A robot's thumb has two motions, and this part links them. It swings on the palm and holds the actuator that bends the thumb.

Datum: the swing axis, along z. Two metal plates turn on it, 3 mm thick and 12 wide, with inner faces 10.6 mm apart, at z = ±5.3, and ends at y = −20. Your part is glued to them. Between them stands the case of the swing actuator, whose round end has a 6 mm radius about the axis; your part must clear it.

The thumb's knuckle axis runs along x through y = −40, z = −46. The actuator's output lies on it. From there its case, 12 high, 10 wide and 34 long, leans back toward the palm at 35° to z. A tab at its far end, 41 mm from the axis, takes one 2.2 mm tapping screw. The thumb's plates turn about the knuckle with a 6 mm end radius.

Both actuators peak at 1 N m. The actuator must be exchangeable. The same part fits both hands, so we need 200 a year.

The actuator's torque must not hang on one small tapping screw. So the case is pushed, from the knuckle end, into a sleeve that is closed all round from 15 to 33 mm behind the axis. Over those 18 mm, 1 N m becomes a couple of 56 N, which the walls take. The screw only keeps the actuator from sliding out. Behind the sleeve the bed is open on one side, to let the driver reach that screw.

Printed walls stray by a tenth or two. The sleeve therefore has 0.3 mm of play on three sides, and six ribs, 1.2 mm wide, that touch the case and give way as it goes in.

A tongue reaches between the swing plates, with 11.5 × 12 mm of glue on each. At 1 N m the glue sees about 1.3 MPa.

The body starts 9.5 mm from the knuckle and so clears the thumb's plates. An angled sleeve with ribs inside is awkward to mould or mill; PA12 powder printing makes it whole.

CAD program (CadQuery, mm):

```python
"""Thumb base."""

import math
import cadquery as cq

ACTUATOR = (12, 10, 34, 41)  # micro worm servo: height, width, length of the case and with its tab
SLEEVE_PLAY, SLEEVE_RIB = 0.3, 1.2  # each actuator is pushed into a closed sleeve, between ribs that take up the printer's stray
THUMB_SLEEVE = (15, 33)
THUMB_CHEEK, TAB_THICK = (20, 3), 2  # reach and thickness
THUMB_KNUCKLE = (0, -40, -46)
THUMB_SLANT = 35


def quadrant(a, b, power, steps):
    """Points at even steps along a quarter of a superellipse, from (a, 0) to (0, b), and its length."""
    turns = [k * math.pi / 400 for k in range(201)]
    fine = [(a * abs(math.cos(t)) ** (2 / power) * (k < 200), b * math.sin(t) ** (2 / power)) for k, t in enumerate(turns)]
    run = [0]
    for p, q in zip(fine, fine[1:]):
        run.append(run[-1] + math.dist(p, q))
    points = []
    for s in (run[-1] * k / steps for k in range(steps)):
        i = sum(r <= s for r in run) - 1
        t = (s - run[i]) / (run[i + 1] - run[i])
        points.append(tuple(u + (v - u) * t for u, v in zip(fine[i], fine[i + 1])))
    return [*points, (0, b)], run[-1]


def half_outline(row, way, steps):
    """The spline round that half of a row which lies toward way (1 for +X, -1 for -X)."""
    z, x0, x1, y, power, mid = row
    reach = x1 - mid if way > 0 else mid - x0
    points, length = quadrant(y, reach, power, steps)
    curve = [cq.Vector(mid + way * v, -u, z) for u, v in points]
    curve += [cq.Vector(mid + way * v, u, z) for u, v in points[-2::-1]]
    tangent = cq.Vector(way * length / steps, 0, 0)
    return cq.Edge.makeSpline(curve, [tangent, tangent * -1], parameters=list(range(2 * steps + 1)), scale=False)


def even(rows, pitch):
    """Rows at even steps, on curves that pass through the given ones and never overshoot them."""
    steps = [math.hypot(b[0] - a[0], max(abs(v - u) for u, v in zip(a[1:4], b[1:4]))) for a, b in zip(rows, rows[1:])]
    rates = [[(v - u) / h for u, v in zip(a, b)] for a, b, h in zip(rows, rows[1:], steps)]
    slopes = [rates[0], *([2 * p * q / (p + q) if p * q > 0 else 0 for p, q in zip(a, b)] for a, b in zip(rates, rates[1:])), rates[-1]]
    out, count = [], max(round(sum(steps) / pitch), 5)
    for i in range(count):
        s, k = i * sum(steps) / (count - 1), 0
        while k < len(steps) - 1 and s > steps[k]:
            s, k = s - steps[k], k + 1
        t, h = s / steps[k], steps[k]
        out.append(tuple((1 + 2 * t) * (1 - t) ** 2 * a + t * (1 - t) ** 2 * h * p + t * t * (3 - 2 * t) * b + t * t * (t - 1) * h * q
                         for a, b, p, q in zip(rows[k], rows[k + 1], slopes[k], slopes[k + 1])))
    return out


def body(rows, pitch, steps):
    """A smooth solid through rows."""
    wires = [cq.Wire.assembleEdges([half_outline(row, way, steps) for way in (1, -1)]) for row in even(rows, pitch)]
    return cq.Workplane(obj=cq.Solid.makeLoft(wires))


def block(x, y, z):
    """A box between two values on each axis."""
    size = [abs(b - a) for a, b in (x, y, z)]
    return cq.Workplane("XY", origin=(min(x), min(y), min(z))).box(*size, centered=False)


TAB = (ACTUATOR[0] / 2 - 3, 0, (ACTUATOR[2] + ACTUATOR[3]) / 2)
CHEEK_GAP = ACTUATOR[1] / 2 + 0.3


def cheek_beds():
    return [block((-6.1, 6.1), (-THUMB_CHEEK[0], 7), (s * CHEEK_GAP, s * (CHEEK_GAP + THUMB_CHEEK[1] + 0.2))) for s in (1, -1)]


def actuator_room(sleeve):
    """A bed that is open toward -x, but closed over the sleeve's span; the tab's screw only keeps the actuator from sliding out."""
    high, wide, long, tab = ACTUATOR
    pad, top, half, rib_ = TAB[0] + TAB_THICK, -high / 2 - SLEEVE_PLAY, wide / 2 + SLEEVE_PLAY, SLEEVE_RIB / 2
    room = (
        cq.Workplane("XZ", origin=(0, half, 0))
        .polyline([(-20, -10), (high / 2, -10), (high / 2, long + 0.3), (pad, long + 0.3), (pad, tab + 1), (-20, tab + 1)])
        .close()
        .extrude(2 * half)
        .cut(block((-30, top), (-wide, wide), sleeve), clean=False)
    )
    ribs = [block((x - rib_, x + rib_), (s * wide / 2, s * wide), sleeve) for x in (-high / 3, high / 3) for s in (1, -1)]
    ribs += [block((top - 1, -high / 2), (y - rib_, y + rib_), sleeve) for y in (-wide / 4, wide / 4)]
    for rib in ribs:
        room = room.cut(rib, clean=False)
    return room


SLANT_SIN, SLANT_COS = math.sin(math.radians(THUMB_SLANT)), math.cos(math.radians(THUMB_SLANT))
THUMB_SEAT = cq.Location(cq.Plane(origin=THUMB_KNUCKLE, xDir=(0, -SLANT_COS, SLANT_SIN), normal=(0, SLANT_SIN, SLANT_COS)))


def seated(part):
    """A part moved from the thumb's own frame to its place on the knuckle."""
    return cq.Workplane(obj=part.val().moved(THUMB_SEAT))


def make_thumb_base():
    """Swings on the palm, and holds the thumb's own actuator."""
    # height, x from and to, half width, power of the superellipse, parting
    rows = [(9.5, -7, 9, 9, 3.5, 1), (22, -8.5, 13.5, 11.5, 3.2, 2), (38, -8.5, 14, 11.5, 3.2, 2), (52, -4, 12, 8.5, 3, 4)]
    base = seated(body(rows, pitch=7, steps=4))
    base = base.union(block((-6, 6), (-THUMB_CHEEK[0], -8.5), (-CHEEK_GAP, CHEEK_GAP)), clean=False)
    screw = cq.Workplane("YZ", origin=TAB).circle(1.7 / 2).extrude(9.5)
    for tool in (seated(actuator_room(THUMB_SLEEVE)), seated(screw), *cheek_beds()):
        base = base.cut(tool, clean=False)
    # without crumbs
    return cq.Workplane(obj=max(base.solids().vals(), key=lambda s: s.Volume()))


result = make_thumb_base()
```
